Sizes are from the work spindle's axis: "back" is away from the operator, "up" is above the axis.

- Job: at the open front edge of a chuck's guard, stop coolant and grit from flying back past the guard to the motor and belts.
- Guard: 3 mm steel sheet. Its rear wall's outside stands 115 back from 202 up to 130 up, slopes out to 182 back at 55 up, and drops straight to 120 below the axis. There it turns inward.
- Motion: the guard moves back 248 mm with its head, and swivels by -5 to +15 degrees about a vertical axis 380 mm from its front edge.
- Room: over that motion a fixed post leaves 241 back, and a fixed bar leaves 195 up.
- Load: spray and a wiping hand only.
- 60 a year.

Only spray and a wiping hand load this shield, so a flat piece of 2 mm DC01 is enough. It is laser-cut and needs no bend, but its edges must be deburred for that hand.

Its inner edge follows the inside face of the guard's wall, slope included. The wing therefore covers the wall's 3 mm end, and the weld runs along the outside where a torch reaches it. Below the guard's lower bend the last few centimetres hang free.

The outer edge stands 235 back (y = 405). At 240, as far as the post allows, it would leave about 1 mm at the worst point of travel and swivel, which is too little: a welded guard can stand 1 or 2 mm out of place, and then even a straight wing strikes the post. It swings past the post at a slant, so coming in by 5 mm leaves about 3 mm. A bent wing must still be straightened before use. The top ends at 192, which passes 3 mm under the bar. The bottom reaches 150 below the axis.

The outer corners are rounded by 12 mm, and the shallow knee between them by 60.

The part in build123d (millimetres):

```python
"""Chuck guard wing.

x runs along the work spindle, y back and z up. The spindle's axis lies at y = 170, z = 1160, and the guard's open edge at x = 610.
"""

from build123d import *

X, Y, Z = Vector(1, 0, 0), Vector(0, 1, 0), Vector(0, 0, 1)
T = 2
GUARD_T = 3
GUARD_TOP, SHROUD_R = 1362, 20
SHROUD = [(92, 1330), (92, GUARD_TOP), (285, GUARD_TOP), (285, 1290), (352, 1215), (352, 1040), (270, 976), (95, 976)]
GUARD_MOUTH_X = 610
GUARD_WING = [(SHROUD[2][0] - GUARD_T, 1352), (400, 1352, 12), (405, 1270, 60), (405, 1010, 12), (SHROUD[4][0] - GUARD_T, 1010)]  # at 405 it swings past the fixed post with 3 mm to spare


def across(axis, at):
    """The sketch plane square to an axis, and that axis: its coordinates are (y, z), (x, z) or (x, y)."""
    return {"x": (Plane.YZ.offset(at), X), "y": (Plane.XZ.offset(-at), Y), "z": (Plane.XY.offset(at), Z)}[axis]


def outline(points, plane=Plane.XY):
    """A sketch through corners (u, v) or (u, v, radius)."""
    with BuildSketch(plane) as sketch:
        Polygon(*[p[:2] for p in points], align=None)
        for u, v, r in (p for p in points if len(p) > 2 and p[2]):
            fillet(sketch.vertices().sort_by_distance((u, v, 0))[0], r)
    return sketch.sketch


def prism(axis, points, a, b, mode=Mode.ADD):
    plane, way = across(axis, min(a, b))
    extrude(outline(points, plane), abs(b - a), dir=way, mode=mode)


def beside(line, t):
    """The line moved to its left by t."""
    ways = [Vector(b[0] - a[0], b[1] - a[1]).normalized() for a, b in zip(line, line[1:])]
    normals = [Vector(-w.Y, w.X) for w in ways]
    pairs = zip([normals[0], *normals], [*normals, normals[-1]])
    return [tuple(Vector(*p[:2]) + (m + n) * (t / (1 + m.dot(n))))[:2] for p, (m, n) in zip(line, pairs)]


def fold(line, t=T, r=None):
    """The section of a sheet that lies to the left of the line (t < 0: to the right), bent with the inside radius r."""
    r = r or abs(t)
    turns = [((b[0] - a[0]) * (c[1] - b[1]) - (b[1] - a[1]) * (c[0] - b[0])) * t for a, b, c in zip(line, line[1:], line[2:])]
    near = [0, *(r + abs(t) * (turn > 0) for turn in turns), 0]
    far = [0, *(r + abs(t) * (turn < 0) for turn in turns), 0]
    return [(*p, q) for p, q in zip(line, near)] + [(*p, q) for p, q in zip(beside(line, t), far)][::-1]


with BuildPart() as part:
    prism("x", [*GUARD_WING, *fold(SHROUD, -GUARD_T, SHROUD_R)[-5:-3]], GUARD_MOUTH_X, GUARD_MOUTH_X + T)

result = part.part
```
